The only bearing at the propeller end of a model submarine's tail shaft. It runs under water, with no grease.

- Shaft: 3.92 mm, ground stainless, about 6,300 rpm. It is put in from the bow side.
- Seat: a bore of 8 mm, 25.5 mm long, in a printed nylon hub 13 mm across. At the bow end the bore opens to 10.4 mm.
- A PTFE washer, 4.3 x 9 mm, turns against each end of the bearing. Neither may rub on the hub.
- Thrust: up to about 20 N toward the bow when running ahead, less when running astern.
- The propeller's blades are centred about 12 mm behind the hub's aft end.
- 20 a year.

Acetal runs on wet stainless without grease and hardly swells, so the bush is turned from acetal bar and pressed in with 0.06 mm of interference.

The propeller hangs out behind, and nothing else steadies this end, so the bush uses the whole seat: 26 mm, or 6.6 shaft diameters. That is 0.5 mm longer than the seat, and the forward washer therefore meets acetal, never the hub.

Ahead thrust is the larger, so the flange is aft. It is 10 mm across and 1.5 thick, and under a 9 mm washer it offers about 47 mm²: 20 N gives 0.4 MPa. The plain forward end has less area, which is enough for running astern.

The bore is 4.0 mm, for 0.08 mm of play. Pressing can close it by most of the interference, so I check it with the shaft after fitting and ream it if it binds. A 0.8 mm chamfer at the forward end leads the shaft in.

CAD program (CadQuery, mm):

```python
"""Tail bush."""

import cadquery as cq

PRESS = 0.06  # interference in the hub's bore; the bush is also knurled there, which isn't drawn
SHAFT_D = 4
TAIL_BUSH_D, TAIL_BUSH_L, TAIL_BUSH_FLANGE_D, TAIL_BUSH_FLANGE_T, TAIL_BUSH_MOUTH = 8, 26, 10, 1.5, 0.8


def section(points):
    """The half section of a turned piece, from (radius, z) points."""
    return cq.Workplane("XZ").polyline(points).close()


d = TAIL_BUSH_D + PRESS
bore = SHAFT_D
length = TAIL_BUSH_L
flange_d = TAIL_BUSH_FLANGE_D
flange_t = TAIL_BUSH_FLANGE_T
mouth = TAIL_BUSH_MOUTH

r, b = d / 2, bore / 2
result = section([(b, -length + mouth), (b + mouth, -length), (r - 0.3, -length), (r, -length + 0.8), (r, 0), (flange_d / 2, 0),
                  (flange_d / 2, flange_t), (b + 0.3, flange_t), (b, flange_t - 0.3)]).revolve(360, (0, 0), (0, 1))
```
